A dining table base stands on a hollow column made of two broad panels, 60 mm apart. This part closes the gap at each end and keeps the column from twisting.

- Height 751 mm, level with the panels at foot and top; its outer face is flush with the panels' ends.
- Each panel sends in three 3.5 × 40 screws, which enter 25 mm, at 75.5, 375.5 and 675.5 mm above the foot.
- Each panel also has two sockets, 8 mm across and 11 deep, at 225.5 and 525.5 mm, for glued 8 × 25 dowels.
- All these holes lie 7.5 mm in from the outer face.
- Should the two strips ever carry the whole table, each takes 400 N down and passes it to the panels, as nothing stands under its foot.
- Assembled at home by buyers, who shouldn't have to look for the right way round.
- Two per base, 6,000 a year, at low cost.

With the screws 7.5 mm in from the outer face, a 15 mm board puts them in the middle of its edge, where it is least likely to split. The load asks for nothing more: 400 N leaves through four dowels, 100 N each, which is 1.25 MPa on 8 × 10 mm of panel.

The strip is MDF, sawn from 15 mm stock, painted, and bored along both long edges in a jig. Its edges stay square, because the long ones butt against the panels.

Each screw gets a 2.5 mm pilot 20 deep, and its point cuts the last 5 mm. Screws from opposite sides enter 25 mm each, so their points stay 10 mm apart. The dowel sockets are 16 deep: 15 mm of dowel sits here and 10 mm in the panel, with 1 mm spare at each end so that the boards close first. The sockets leave only 3.5 mm of board on either side, so the jig has to centre them well.

Holes mirror about mid-height and mid-width, so the strip fits either way up and either way round.

CAD program (OpenSCAD, mm):

```openscad
// Closing strip. Narrow wall of the column; it fits either way up and either way round.

$fn = 96;

THIN = 15;
COLUMN_H = 751;
STRIP_W = 60;
DOWEL_D = 8;
SHORT_PILOT = 2.5;
SHORT_PILOT_DEPTH = 20;
EDGE_SOCKET = 16;
STRIP_SCREW_PITCH = 300;
STRIP_SCREW_ZS = [for (i = [-1, 0, 1]) COLUMN_H / 2 + i * STRIP_SCREW_PITCH];
STRIP_DOWEL_ZS = [for (i = [-1, 1]) (COLUMN_H + i * STRIP_SCREW_PITCH) / 2];
RIGHT = 1;
LEFT = -1;
eps = 0.01;

module edge_hole(side, z, d, depth) {
    translate([side * STRIP_W / 2, 0, z])
        rotate([0, -side * 90, 0])
            translate([0, 0, -eps])
                cylinder(d = d, h = depth + eps);
}

module strip() {
    difference() {
        translate([-STRIP_W / 2, -THIN / 2, 0])
            cube([STRIP_W, THIN, COLUMN_H]);

        for (side = [LEFT, RIGHT]) {
            for (z = STRIP_SCREW_ZS)
                edge_hole(side, z, SHORT_PILOT, SHORT_PILOT_DEPTH);
            for (z = STRIP_DOWEL_ZS)
                edge_hole(side, z, DOWEL_D, EDGE_SOCKET);
        }
    }
}

strip();
```
